We need the core of a small free-running wheel for a crawling robot. It turns on a fixed stainless pin, 2.5 mm in diameter, between two nylon lugs whose faces are 8.4 mm apart.

A soft polyurethane tyre, 15 mm across and 7 mm wide, is moulded round the core afterwards. It must not slide off sideways or rub on the lugs, and at least 2 mm of tyre must remain over the core everywhere.

In the worst case one wheel carries the whole robot, 27 N, and the body also pushes it sideways as it crawls. Speeds are low. Dust gets in, and nobody will oil it. Quantity: 1,120 a year, enough to pay for a simple mould.

An unlubricated bore on a steel pin suits acetal, and 1,120 a year justifies a two-part mould. The shape is fully round, so the halves part at the middle of the rib and each carries half of the core pin.

The bore is 2.7 mm, 0.2 mm over the pin. Its ends are chamfered by 0.3 mm, which leaves 7.2 mm of bearing length. Under 27 N the pressure is about 27 / (2.5 × 7.2) = 1.5 MPa.

The body is 8.4 mm across and 7 mm wide. A central rib, 10.4 mm across and 2 mm wide, locks the tyre sideways without relying on a bond, and leaves 2.3 mm of tyre above it.

A 4.4 mm boss stands 0.4 mm out at each end. It takes the side push on a small radius and keeps the tyre off the lugs. Over the bosses the hub measures 7.8 mm, so it has 0.6 mm of end play. The rib's root is rounded by 0.6 mm.

The model, in FreeCAD:

```python
"""Wheel hub. Runs on the pin, and bears on the lugs with a small boss at each end."""

import FreeCAD as App
import Part
from FreeCAD import Vector

WHEEL_D = 15
WHEEL_W = 7
WHEEL_BORE = 2.7
WHEEL_HUB_D, WHEEL_RIB, THRUST_D, THRUST_H = 8.4, (10.4, 2), 4.4, 0.4  # acetal hub: its rib keys the tyre, its bosses keep the tyre off the lugs
RIB_ROOT, THRUST_ROOT = 0.6, 0.3
LEAD_IN = 0.3


def centred_cylinder(d, width):
    return Part.makeCylinder(d / 2, width, Vector(0, 0, -width / 2))


def rims(shape, d, width):
    """The circular edges of diameter d at both ends of width."""
    return [
        e
        for e in shape.Edges
        if isinstance(e.Curve, Part.Circle)
        and abs(e.Curve.Radius - d / 2) < 0.01
        and abs(abs(e.Curve.Center.z) - width / 2) < 0.01
    ]


hub = centred_cylinder(WHEEL_HUB_D, WHEEL_W).multiFuse(
    [centred_cylinder(*WHEEL_RIB), centred_cylinder(THRUST_D, WHEEL_W + 2 * THRUST_H)]
)
hub = hub.cut(centred_cylinder(WHEEL_BORE, WHEEL_D)).removeSplitter()
for d, width, radius in ((WHEEL_HUB_D, WHEEL_RIB[1], RIB_ROOT), (THRUST_D, WHEEL_W, THRUST_ROOT)):
    hub = hub.makeFillet(radius, rims(hub, d, width))
hub = hub.makeChamfer(LEAD_IN, rims(hub, WHEEL_BORE, WHEEL_W + 2 * THRUST_H))

result = hub
Part.show(result)
```
